A robot's hollow upper arm has a round opening at each end, through which a fitter reaches the joint screws. Each opening needs a cover.
- Opening: 124 mm across.
- Round it, a milled flat land 154 mm across.
- Four M5 threads in the land, on a 138 mm circle at 45° to the arm.
- The cover keeps out chips and most of the coolant splashing on it. The joints behind have seals of their own.
- It carries no load but a knock or a hand leaning on it.
- It comes off for service, so bare hands will hold it.
- Both openings are alike: 800 covers a year.

The land is flat and milled, so a flat disc closes the opening without any forming. It is cut by laser from 3.04 mm mild steel, stiff enough for a leaning hand across 124 mm.

At 152 mm the disc stays just inside the land's edge and overlaps the opening by 14 mm all round. The four 5.5 mm holes then have 4.25 mm of metal outside them. All four are equally spaced, so the cover fits in any of four positions and at either end of the arm.

Tumbling takes off the sharp cut edge before powder coating. There is no gasket: metal on metal stops chips and most splashes, but a film of coolant can creep in between the screws, which are 98 mm apart.

The model, in build123d:

```python
"""Hub cover."""

import math
from collections import namedtuple
from build123d import *

UP, DOWN, FAR, NEAR, REAR, FRONT = (Vector(v) for v in ((0, 0, 1), (0, 0, -1), (0, 1, 0), (0, -1, 0), (1, 0, 0), (-1, 0, 0)))
SHEET = 3.04
Metric = namedtuple("Metric", "pitch core clear head key sink")
METRIC = {3: Metric(0.5, 2.5, 3.4, 5.5, 2.5, 6.5), 4: Metric(0.7, 3.3, 4.5, 7, 3, 8), 5: Metric(0.8, 4.2, 5.5, 8.5, 4, 10),
          6: Metric(1, 5, 6.6, 10, 5, 11), 8: Metric(1.25, 6.8, 9, 13, 6, 15), 10: Metric(1.5, 8.5, 11, 16, 8, 18)}
BoltCircle = namedtuple("BoltCircle", "pcd count size start", defaults=(0,))
HUB_COVER_D = 152
HUB_COVER_BOLTS = BoltCircle(138, 4, 5, 45)


def facing(at, out):
    """A plane at a point; its x is the piece's x, or its y where the plane looks along x."""
    across = FAR if out.X else REAR
    return Plane(at, x_dir=across - out * across.dot(out), z_dir=out)


def polar(radius, angle):
    return radius * math.cos(math.radians(angle)), radius * math.sin(math.radians(angle))


def ring(bolts, at=(0, 0, 0), out=UP):
    """The points of a bolt circle; it is laid out alike from both sides of a flange."""
    plane = facing(at, Vector(abs(out.X), abs(out.Y), abs(out.Z)))
    return [plane.from_local_coords(polar(bolts.pcd / 2, bolts.start + 360 * k / bolts.count)) for k in range(bolts.count)]


def disc(radius, at=(0, 0), flats=None):
    with BuildSketch() as sketch:
        with Locations(at):
            Circle(radius)
            if flats:
                Rectangle(3 * radius, 2 * flats, mode=Mode.INTERSECT)
    return sketch.sketch


def pierced(plan, *holes):
    """A plan less round holes, given as (diameter, points)."""
    with BuildSketch() as blank:
        add(plan)
        for d, points in holes:
            with Locations(*[tuple(point)[:2] for point in points]):
                Circle(d / 2, mode=Mode.SUBTRACT)
    return blank.sketch


def hub_cover_blank():
    return pierced(disc(HUB_COVER_D / 2), (METRIC[5].clear, ring(HUB_COVER_BOLTS)))


with BuildPart() as cover:
    extrude(hub_cover_blank(), SHEET)

result = cover.part
```
